We need the piece that holds two gearmotors down in a small robot and houses its cell above them. x is from the centreline, y from the robot's front edge, z from the motor housing's top; mm.

- Housing: 24.4 wide, y 18.8 to 46.5; 0.3 lower behind y 36.5. M1.6 screws at (±10.4, 21.8 and 44.55); 3 mm pegs, 1.2 high, at (±5, 27).
- Cans: axis y 36.5, upper flats at z 1.2. Gearbox plates at x ±11.6 to ±12.4.
- Wheels: turn from x ±13.2 outward, with a 15.4 bore round the motor axis at z -3.8.
- Cell on its carrier: 15 wide, 6.6 high, slid in from the rear. The carrier widens to 17 behind y 36 and is held by an M1.6 screw at (0, 44.55).
- Circuit board: underside z 10.7, M2 screws at (±10, 27).
- Motor leads rise at both sides near y 41.

Motor torque reaches 0.027 N m each. Build rate: 200 a year.

The cap has to press on both cans whatever the scatter of the prints. I make it a 3.2 mm PETG plate with a saddle 1.2 mm deep, printed underside down with the saddle bridged. It lands on the housing's front and on the cans' flats, and the rear screws pull its tail down on the 0.3 mm gap. The tray's 1 mm walls end at y 36, so the tail is free to bend.

A 5 mm bar across the plate ends in two lips, which hook over the gearbox plates with 0.1 mm of play. Their top corners are chamfered 0.7 mm and lie inside the wheel's bore with over 0.4 mm to spare.

The tray is 15.4 mm wide inside and 7.5 mm high, which leaves the cell 0.9 mm to swell. Posts on its walls take the board's screws. The clamping screws' holes are drilled 2 mm and the peg holes are 3.4 mm, for misfit between two prints. Notches in both sides let the motor leads up.

CAD program (FreeCAD, mm):

```python
"""Motor cap. A saddle that clamps both cans and hooks over the gearboxes; its top is the cell's tray, whose walls and posts carry the board. Underside on z = 0."""

import FreeCAD as App
import Part
from FreeCAD import Vector

LENGTH = 47
SIDES = (1, -1)  # left, right
PLAY = 0.2  # round whatever sits in a printed pocket
LEAD_IN = 0.3
TYRE_D = 21
AXLE_Y, AXLE_Z = LENGTH - TYRE_D / 2, TYRE_D / 2
MOTOR_W = 12
MOTOR_H = 10
PLATE_T = 0.8
GEARBOX_X = 20.7
GEARBOX_L = 9.1
PILOT_D = 1.7
M16_CLEAR = 2
M16_PILOT_D = 1.35
PILOT_DEPTH = 5.6
TAIL_Y = 46.5
HOUSING_W = 24.4
TAIL_CORNER_R = 1.2
HOUSING_FRONT, HOUSING_Z = 18.8, 14.3
CRADLE_PLAY = 0.1
BAY_X = (4.5, 8.5)
BAY_Y = 44.9
BOSS_D = 4.6
CAP_T = 3.2
CAP_SCREW_X, CAP_SCREWS_Y = 10.4, (21.8, 44.55)  # beside the cell
PEG_AT, PEG_D, PEG_H = (5, 27), 3, 1.2  # locate the cap
LIP_W, LIP_T, LIP_CHAMFER = 5, 1.6, 0.7  # hooks over each gearbox's first plate, inside the hub
GAP_Y, GAP_L, GAP_R = 40.9, 3.4, 1.5  # the motor leads rise at each side; the front corner is rounded, where the cap bends
TRAY_WALL, TRAY_FRONT = 1, 20.5
TRAY_END = 36  # behind the walls the cap is free to bend as its rear screws close the gap, and the cell's leads leave
TRAY_Z = HOUSING_Z + CAP_T
CELL_W = 15
SLED_SCREW = (0, CAP_SCREWS_Y[1])
BOARD_Z = 25
REAR_POST = (10, 27)
DOWN = Vector(0, 0, -1)


def pair(x, y):
    return [(s * x, y) for s in SIDES]


def block(width, length, height, x, front, z=0):
    """A box centred on x, that starts at its front."""
    return Part.makeBox(width, length, height, Vector(x - width / 2, front, z))


def upright(shape):
    return [e for e in shape.Edges if abs(e.tangentAt(e.FirstParameter).z) > 0.99]


def prism(points, along):
    return Part.Face(Part.makePolygon(points + points[:1])).extrude(along)


PLATE_X = GEARBOX_X - GEARBOX_L  # where can and gearbox meet
BAY = [*pair(BAY_X[0], BAY_Y), *pair(-BAY_X[1], AXLE_Y + MOTOR_W / 2)]
CAP_SCREWS = [at for y in CAP_SCREWS_Y for at in pair(CAP_SCREW_X, y)]
CAP_PEGS = pair(*PEG_AT)


def cap_pilots():
    return [*[(Vector(x, y, BOARD_Z - HOUSING_Z), PILOT_D) for x, y in pair(*REAR_POST)], (Vector(*SLED_SCREW, CAP_T), M16_PILOT_D)]


room_w = CELL_W + 2 * PLAY
tray_w, tray_h = room_w + 2 * TRAY_WALL, BOARD_Z - TRAY_Z
saddle, lip_x = AXLE_Z + MOTOR_H / 2 - HOUSING_Z, PLATE_X + PLATE_T + CRADLE_PLAY

cap = block(HOUSING_W, TAIL_Y - HOUSING_FRONT, CAP_T, 0, HOUSING_FRONT)
cap = cap.makeFillet(TAIL_CORNER_R, upright(cap))
for x, y in pair(HOUSING_W / 2, GAP_Y):
    gap = block(HOUSING_W - tray_w, GAP_L, CAP_T, x, y - GAP_L / 2)
    corner = [
        e for e in upright(gap)
        if abs(abs(e.CenterOfMass.x) - tray_w / 2) < 1e-3 and e.CenterOfMass.y < GAP_Y
    ]
    cap = cap.cut(gap.makeFillet(GAP_R, corner))

# A bar across it ends in the two lips
bar_x = lip_x + LIP_T
bar_front, bar_back = AXLE_Y - LIP_W / 2, AXLE_Y + LIP_W / 2
bar = prism(
    [
        Vector(-bar_x, bar_front, 0),
        Vector(-bar_x, bar_back, 0),
        Vector(-bar_x, bar_back, CAP_T - LIP_CHAMFER),
        Vector(-bar_x, bar_back - LIP_CHAMFER, CAP_T),
        Vector(-bar_x, bar_front + LIP_CHAMFER, CAP_T),
        Vector(-bar_x, bar_front, CAP_T - LIP_CHAMFER),
    ],
    Vector(2 * bar_x, 0, 0),
)
cap = cap.fuse(bar).removeSplitter()

# The saddle's roof bears on the cans' flats; its ends are the lips, with a lead-in
half_w = MOTOR_W / 2 + CRADLE_PLAY
outline = [*pair(lip_x + PLAY, 0)[::-1], (lip_x, PLAY), *pair(lip_x, saddle), (-lip_x, PLAY)]
cans = prism([Vector(x, AXLE_Y - half_w, z) for x, z in outline], Vector(0, 2 * half_w, 0))
cap = cap.cut(cans)

# Bay for the motor leads, either side of the boss of the sled's screw
bay = prism([Vector(x, y, 0) for x, y in BAY], Vector(0, 0, saddle))
boss = Part.makeCylinder(TAIL_Y - SLED_SCREW[1], saddle, Vector(*SLED_SCREW, 0)).common(bay)
cap = cap.cut(bay).removeSplitter().fuse(boss).removeSplitter()

# Tray and posts
tray = block(tray_w, TRAY_END - TRAY_FRONT, tray_h, 0, TRAY_FRONT, CAP_T)
for x, y in pair(*REAR_POST):
    post = block(HOUSING_W - 2 * REAR_POST[0], BOSS_D, tray_h, x, y - BOSS_D / 2, CAP_T)
    tray = tray.fuse(post.makeFillet(TAIL_CORNER_R, upright(post)))
tray = tray.cut(block(room_w, TRAY_END - TRAY_FRONT, tray_h, 0, TRAY_FRONT, CAP_T))
cap = cap.fuse(tray).removeSplitter()

# Holes
for x, y in CAP_SCREWS:
    cap = cap.cut(Part.makeCylinder(M16_CLEAR / 2, CAP_T, Vector(x, y, 0)))
for x, y in CAP_PEGS:
    cap = cap.cut(Part.makeCylinder(PEG_D / 2 + PLAY, PEG_H + PLAY, Vector(x, y, 0)))
for mouth, d in cap_pilots():
    cap = cap.cut(Part.makeCylinder(d / 2, PILOT_DEPTH, mouth, DOWN))
    cap = cap.cut(Part.makeCone(d / 2 + LEAD_IN, d / 2, LEAD_IN, mouth, DOWN))

result = cap.removeSplitter()
Part.show(result)
```
